Background: a servo motor turns a robot's column through a 5 to 1 spur stage and a hollow reducer. This part is the driven wheel of that stage.

Datum: end face of the reducer's input hub; z away from the reducer; mm.

- Hub: 99.98 diameter, standing 7 out of the reducer's case. Its face has eight M5 threads on a circle of 88, the first at 22.5°, and a 6 mm dowel hole on that circle at 0°.
- A fixed tube of 70 diameter passes through the centre.
- Driving pinion: 28 teeth, module 2, 20°, axis 168 away, teeth from z −5 to 19.
- Housing: 154 radius, free up to z 25.
- Torque on the wheel: 100 N m rated, 200 peak; 870 rpm.
- Oil bath.
- 1,200 a year.

Ratio and centre distance call for 140 teeth of module 2, 284 mm over the tips. The teeth are 22 mm wide, 1 mm inside the pinion's at each end, so small errors along the axis cost no contact.

At the peak the teeth carry 200 / 0.14 = 1,430 N. The flanks then see about 560 MPa before load factors. Tempered 42CrMo4 bears some 740; nitriding raises that to about 1,000, and because it needs no quench the hobbed flanks keep their shape.

A recess 100 mm across and 4 deep centres the wheel on the hub and leaves 3 mm to the case. Eight M5 screws at 9 kN hold 8 × 9,000 × 0.12 × 0.044 = 380 N m by friction, and a dowel backs them up. The web is 10 mm thick, 6 over the hub, with a 74 mm bore round the tube.

The wheel is turned first, then hobbed on its ground seat, so that teeth and seat run true together.

The part in build123d (millimetres):

```python
"""A1 gear wheel. Here z = 0 is its face toward the reducer; the brief's datum, the hub's end face, lies at z = 4."""

import math
from collections import namedtuple
from functools import cache
from build123d import *

STOCK = 4
LEAD_IN = 0.5
RECESS = 4
SEAT_LEAD, SEAT_ANGLE = 1.2, 30  # the cone that leads a pilot and its O-ring into a seat
PIN = (6, 12)  # the dowel that clocks a joint; beside a pilot or a round dowel it is flatted, so that their distance may stray
Thread = namedtuple("Thread", "pitch core clear head key")
METRIC = {3: Thread(0.5, 2.5, 3.4, 5.5, 2.5), 4: Thread(0.7, 3.3, 4.5, 7, 3), 5: Thread(0.8, 4.2, 5.5, 8.5, 4), 6: Thread(1, 5, 6.6, 10, 5),
          8: Thread(1.25, 6.8, 9, 13, 6), 10: Thread(1.5, 8.5, 11, 16, 8), 12: Thread(1.75, 10.2, 13.5, 18, 10),
          16: Thread(2, 14, 17.5, 24, 14), 20: Thread(2.5, 17.5, 22, 30, 17)}
Ring = namedtuple("Ring", "pcd count m screw")
Reducer = namedtuple("Reducer", "ratio torque tilt kg out_d out front_d flange_d flange seat case pilot_d length tube")
REDUCERS = {
    "A1": Reducer(29, 3100, 12000, 62, 270, Ring(220, 16, 12, 40), 338, 386, 35, 57, Ring(360, 18, 10, 40), 316, 113, 70),
    "A2": Reducer(49, 4400, 6000, 40, 226, Ring(186, 16, 12, 40), 268, 316, 24, 46, Ring(292, 18, 10, 40), 264, 102, 45),
    "A3": Reducer(49, 1600, 2400, 13, 142, Ring(116, 12, 10, 35), 178, 216, 16, 34, Ring(196, 16, 8, 35), 172, 80, 35),
    "A4": Reducer(33, 490, 1700, 9, 120, Ring(96, 8, 8, 25), 160, 196, 14, 28, Ring(178, 12, 8, 30), 156, 66, 35),
    "A5": Reducer(43, 270, 680, 3.6, 96, Ring(78, 8, 8, 25), 116, 146, 14, 24, Ring(132, 12, 6, 25), 116, 50, 25),
    "A6": Reducer(81, 150, 400, 4.5, 84, Ring(44, 6, 8, 20), 103, 128, 14, 24, Ring(116, 12, 5, 20), 104, 80, 0),
}
HUB_M = 5
HUB_SCREWS = 8
Stage = namedtuple("Stage", "module pinion wheel width")
STAGES = {"A1": Stage(2, 28, 140, 22), "A2": Stage(2, 28, 107, 22), "A3": Stage(1.5, 26, 90, 16), "A4": Stage(1.5, 26, 90, 16)}
BACKLASH = 0.07
WHEEL_WEB = 6
BELT_PITCH = 5
BELT_LAND = 0.57
STAGES["A5"] = Stage(BELT_PITCH / math.pi, 24, 66, 16)
PULLEY_R = [STAGES["A5"].module * teeth / 2 for teeth in STAGES["A5"][1:3]]
Z = Vector(0, 0, 1)


def sin(angle):
    return math.sin(math.radians(angle))


def cos(angle):
    return math.cos(math.radians(angle))


def tan(angle):
    return math.tan(math.radians(angle))


def on(plane, x=0, y=0, z=0):
    """The plane, shifted in its own axes."""
    return Plane(plane.from_local_coords((x, y, z)), plane.x_dir, plane.z_dir)


def circle(pcd, count, start=None):
    start = 180 / count if start is None else start
    return [(pcd / 2 * cos(start + 360 * k / count), pcd / 2 * sin(start + 360 * k / count)) for k in range(count)]


def pair(span):
    return [(-span / 2, 0), (span / 2, 0)]


def hub_d(reducer):
    return reducer.tube + 30


def hub_screws(reducer):
    return circle(hub_d(reducer) - 12, HUB_SCREWS)


def hub_pin(reducer):
    return circle(hub_d(reducer) - 12, 1, 0)


Seat = namedtuple("Seat", "name plane d depth rough lift fit", defaults=(0, 0, STOCK, False))
CORNER = 11
Flat = namedtuple("Flat", "name plane w h depth lift corner", defaults=(0, STOCK, CORNER))
Holes = namedtuple("Holes", "name plane at d depth tap ream", defaults=(None, 0))
Grooves = namedtuple("Grooves", "name plane at length depth d", defaults=(0,))  # along x: slots of the width d, or without it vees of 90 degrees that run out
Undercut = namedtuple("Undercut", "name plane w h height corner")  # a T-slot, up from its floor


def drilled(name, plane, at, m, depth):
    return Holes(name, plane, at, METRIC[m].clear, depth)


def reamed(name, plane, at, d, depth):
    return Holes(name, plane, at, d - (0.2 if d <= 13 else 0.25), depth + 2, None, d)


def wheel_cuts(axis):
    web, reducer = on(Plane.XY, z=RECESS + WHEEL_WEB), REDUCERS[axis]
    return [drilled("hub screws", web, hub_screws(reducer), HUB_M, WHEEL_WEB), reamed("hub dowel", web, hub_pin(reducer), PIN[0], WHEEL_WEB + 0.5)]


def rounded(plane, w, h, r):
    with BuildSketch(plane) as outline:
        RectangleRounded(w, h, r) if r else Rectangle(w, h)
    return outline.sketch


def turned(outline, plane=Plane.XY, mode=Mode.ADD, blends=()):
    """Revolves the outline (radius, z) about the plane's z; blends are (corner, fillet radius)."""
    with BuildSketch(Plane(plane.origin, plane.x_dir, -plane.y_dir)) as profile:
        Polygon(*outline, align=None)
        for corner, radius in blends:
            fillet(profile.vertices().sort_by_distance((*corner, 0))[0], radius)
    revolve(profile.sketch, Axis(plane.origin, plane.z_dir), mode=mode)


def removed(cut):
    """The solids that a machined feature takes away."""
    def rods(d, z0, z1, at=((0, 0),)):
        return [Solid.make_cylinder(d / 2, z1 - z0, on(cut.plane, x, y, z0)) for x, y in at]

    if isinstance(cut, Flat):
        return [Solid.extrude(rounded(on(cut.plane, z=-cut.depth), cut.w, cut.h, cut.corner).face(), cut.plane.z_dir * (cut.depth + cut.lift + 1))]
    if isinstance(cut, Undercut):
        return [Solid.extrude(rounded(cut.plane, cut.w, cut.h, cut.corner).face(), cut.plane.z_dir * cut.height)]
    if isinstance(cut, Grooves):
        r, h = cut.d / 2 or cut.depth + 0.1, cut.depth + 0.1
        starts, ends = [[on(cut.plane, x + u, y, -cut.depth) for x, y in cut.at] for u, _ in pair(cut.length)]
        across = [(0, r, h), (0, -r, h), *([(0, -r, 0), (0, r, 0)] if cut.d else [(0, 0, 0)])]
        runs = [Solid.extrude(Face(Wire.make_polygon([start.from_local_coords(p) for p in across])), start.x_dir * cut.length) for start in starts]
        return runs + [Solid.make_cylinder(r, h, end) for end in starts + ends if cut.d]
    if isinstance(cut, Seat) and cut.fit:
        return [*rods(cut.d, -cut.depth, -SEAT_LEAD), Solid.make_cone(cut.d / 2, cut.d / 2 + 2 * SEAT_LEAD * tan(SEAT_ANGLE), 2 * SEAT_LEAD, on(cut.plane, z=-SEAT_LEAD))]
    if isinstance(cut, Seat):
        return rods(cut.d, -cut.depth, cut.lift + 1)
    wide, deep = (cut.tap.d, cut.tap.depth) if cut.tap else (cut.ream, cut.depth - 2) if cut.ream else (cut.d, cut.depth)
    return rods(wide, -deep, 0.1, cut.at) + (rods(cut.d, -cut.depth, -deep, cut.at) if deep < cut.depth else [])


def machined(cuts):
    add([solid for cut in cuts for solid in removed(cut)], mode=Mode.SUBTRACT)


def gear_outline(module, teeth, z):
    """Involute teeth, 20 degrees, the first centred on x."""
    pitch = module * teeth / 2
    base, root, tip = pitch * cos(20), pitch - 1.25 * module, pitch + module

    def flank(radius, tooth, side):
        roll = math.acos(min(base / radius, 1))
        half = (math.pi * module / 2 - BACKLASH) / (2 * pitch) + tan(20) - math.radians(20) - math.tan(roll) + roll
        angle = 2 * math.pi * tooth / teeth + side * half
        return radius * math.cos(angle), radius * math.sin(angle), z

    start, edges = max(base, root), []
    for k in range(teeth):
        for side in (-1, 1):
            edges.append(Edge.make_three_point_arc(*[flank(r, k, side) for r in (start, pitch, tip)]))
            if start > root:
                edges.append(Edge.make_line(flank(root, k, side), flank(start, k, side)))
        edges += [Edge.make_line(flank(tip, k, -1), flank(tip, k, 1)), Edge.make_line(flank(root, k, 1), flank(root, k + 1, -1))]
    return Face(Wire(edges))


def wheel_outline(axis):
    stage, reducer, c = STAGES[axis], REDUCERS[axis], LEAD_IN
    tip = PULLEY_R[1] - BELT_LAND if axis == "A5" else stage.module * (stage.wheel + 2) / 2
    hub, hole, web = hub_d(reducer) / 2, reducer.tube / 2 + 2, RECESS + WHEEL_WEB
    rim = tip - 6 * stage.module
    foot = [(tip + 2, -1), (tip + 2, 0), (tip, 0)] if axis == "A5" else [(tip, 0)]  # the pulley has a flange
    return [*foot, (tip, stage.width)], [(rim, stage.width), (rim - 3, web), (hole, web), (hole, RECESS), (hub, RECESS), (hub, foot[0][1] + c), (hub + c, foot[0][1])]


def lathed(outline, cuts=(), teeth=None):
    with BuildPart() as piece:
        turned(outline[0] + outline[1])
        if cuts:
            machined(cuts)
        if teeth:
            extrude(gear_outline(*teeth, -1), outline[0][-1][1] + 2, dir=Z, mode=Mode.INTERSECT)
    return piece.part


@cache
def make_wheel(axis):
    return lathed(wheel_outline(axis), wheel_cuts(axis), (STAGES[axis].module, STAGES[axis].wheel))


result = make_wheel('A1')
```
